There's a sheet-steel hatch on top of a welding positioner's column, and dust and splashes must not get in past it. Design the seal.

The hatch is 456 x 248 mm with 10 mm corners. The opening below is 408 x 200 mm with 60 mm corners, on the same centre. Eight shoulder screws, 7 mm in diameter, pass through the joint at the corners and mid-sides of a 432 x 224 mm rectangle. Their shoulders fix the gap between hatch and column at 2 mm, however hard they are tightened. The hatch comes off for service, and the seal should stay on it. Indoors, warm, with welding dust. We build 60 machines a year.

The screws' shoulders fix the gap at 2 mm, so the seal only has to be thicker than that and soft. Closed-cell foam of 3 mm is squeezed by a third at the screws, which takes up waves in sheet and paint. Soft EPDM foam then presses with some 35 kPa, or 0.8 N per mm of band, and bows the 2 mm hatch up by roughly half a millimetre midway between the screws of its long sides, which are 216 mm apart. The foam follows it and is still squeezed by about a sixth there, so the joint stays shut. Closed cells don't soak up water.

It is one frame, 456 x 248 mm outside and 408 x 200 mm inside, so the band is 24 mm wide and has no joints to leak. Its inner corners are 10 mm; the column's 60 mm corners put more steel beneath them.

Eight 7.5 mm holes clear the shoulders and leave 8 mm of foam on each side. A self-adhesive back holds it to the hatch when that comes off. At 60 a year it is laser-cut from sheet; a cutting die or a mould wouldn't pay.

CAD program (CadQuery, mm):

```python
"""Top gasket."""

import cadquery as cq

COVER_R = 10
COVER_LAP = 24
COVER_EDGE = 12
GASKET_T = 3
SHOULDER_HOLE = 7.5
TOP_HATCH = (456, 248)


def border(size, edge, across=2, along=2, at=(0, 0)):
    """Points round a rectangle, edge inside it."""
    w, h = size[0] - 2 * edge, size[1] - 2 * edge
    return [(at[0] + w * (i / (across - 1) - 0.5), at[1] + h * (k / (along - 1) - 0.5))
            for i in range(across) for k in range(along) if i in (0, across - 1) or k in (0, along - 1)]


TOP_HATCH_SCREWS = border(TOP_HATCH, COVER_EDGE, 3, 3)


def lapped(cover):
    """The opening under a cover."""
    return cover[0] - 2 * COVER_LAP, cover[1] - 2 * COVER_LAP


size = TOP_HATCH
screws = TOP_HATCH_SCREWS
r = COVER_R

window = cq.Workplane("XY").rect(*lapped(size)).extrude(-GASKET_T).edges("|Z").fillet(r)

foam = (
    cq.Workplane("XY")
    .rect(*size)
    .extrude(-GASKET_T)
    .edges("|Z")
    .fillet(r)
    .cut(window)
    .pushPoints(screws)
    .circle(SHOULDER_HOLE / 2)
    .cutBlind(-GASKET_T)
)

result = foam
```
